- Stiffens the thin floor of a sheet-metal cover where a round can, housing a motor's end, sticks out of it.
- Datum: the can's axis, on the floor's outer face.
- Floor: 0.91 mm aluminium sheet, flat from y = -26.4 to 51.4 mm; beyond that it bends away into the cover's walls.
- Can: 35.7 mm across, aluminium; it passes through floor and doubler and is welded to the doubler.
- Three pillars inside the cover hold it by M4 screws at (-41, -22.5), (7.5, -22.5) and (-0.5, 47.5) mm.
- Load: 100 N sideways on the can's end, 53 mm from the floor. It must reach the pillars without harming the floor.
- The whole cover comes off through a window of 108 by 115 mm.
- Damp, dusty aircraft tail. 300 a year.

A push on the can bends the floor with about 100 N × 50 mm = 5 N m. Across the middle of the can's hole some 42 mm of metal is left. In 0.91 mm sheet alone that would mean nearly 900 MPa.

The doubler is 5 mm thick. It is narrowest beside the hole, with some 17 mm left (12.3 + 4.5), measured square to its long slanting edge. The full 5 N m there would give 71 MPa. That is well under the 160 MPa yield of 5052-H32 as rolled, but welding softens it to as little as 65 MPa. The pillars on either side of the can share the moment, but up to 5 × 47.5 / 70 = 3.4 N m can still cross the narrow part, which gives 48 MPa.

In 3 mm sheet the same 3.4 N m would give 133 MPa, twice what the softened metal is sure to bear. The thick doubler needs M4 screws 12 mm long, which reach 6 mm into the pillars; 10 mm ones would reach only 4. They are asked of the cover's designer. A push test is still due.

Its outline is the shortest line round four circles: 6 mm radius at each screw, and a rim of 4.5 mm round the can. Load so runs straight from can to pillars. The can's hole is 35.8 mm, a close fit for welding, and the screw holes are 4.5 mm.

It is the same alloy as the floor, laser-cut flat, tacked on round its edge, save where the floor bends away under its last 2 mm, and painted with the cover.

The model, in build123d:

```python
"""Floor doubler. Here the can's axis is at (19, 28.5), and the face at z = 5 lies on the floor."""

from math import acos, atan2, cos, degrees, dist, radians, sin
from build123d import *

def polar(radius, angle, about=(0, 0)):
    return about[0] + radius * cos(radians(angle)), about[1] + radius * sin(radians(angle))


CLEAR = {2: 2.2, 2.5: 2.7, 3: 3.4, 4: 4.5}  # screw size: clearance hole
COVER_Y = 121
PILLAR_SPOTS = [(-22, 127), (26.5, 127), (18.5, 197)]
DOUBLER_T, DOUBLER_LOBE_R, DOUBLER_RIM = 5, 6, 4.5  # takes a knock on the can into the pillars, even where welding has softened it
CAN_AT = (19, 149.5)
CAN_D = 35.7
CAN_HOLE_D = CAN_D + 0.1


def lobed_outline(lobes):
    """Straight tangents round circles (centre, radius), anticlockwise; a negative radius is a hollow."""
    pairs = list(zip(lobes, lobes[1:] + lobes[:1]))
    normals = [degrees(atan2(b[1] - a[1], b[0] - a[0]) - acos((ra - rb) / dist(a, b))) for (a, ra), (b, rb) in pairs]
    with BuildSketch() as outline:
        with BuildLine():
            for k, ((a, ra), (b, rb)) in enumerate(pairs):
                wrap = (normals[k] - normals[k - 1]) % 360 - (360 if ra < 0 else 0)
                ThreePointArc([polar(ra, normals[k - 1] + wrap * part, a) for part in (0, 0.5, 1)])
                Line(polar(ra, normals[k], a), polar(rb, normals[k], b))
        make_face()
    return outline.sketch


FLOOR_CAN, *FLOOR_PILLARS = [(x, y - COVER_Y) for x, y in (CAN_AT, *PILLAR_SPOTS)]
FLOOR_HOLES = [(CAN_HOLE_D, [FLOOR_CAN]), (CLEAR[4], FLOOR_PILLARS)]

left, right, rear = ((spot, DOUBLER_LOBE_R) for spot in FLOOR_PILLARS)
with BuildPart() as doubler:
    extrude(lobed_outline([left, right, (FLOOR_CAN, CAN_D / 2 + DOUBLER_RIM), rear]), DOUBLER_T, dir=(0, 0, 1))
    for diameter, spots in FLOOR_HOLES:
        with Locations(spots):
            Hole(diameter / 2, DOUBLER_T)

result = doubler.part
```
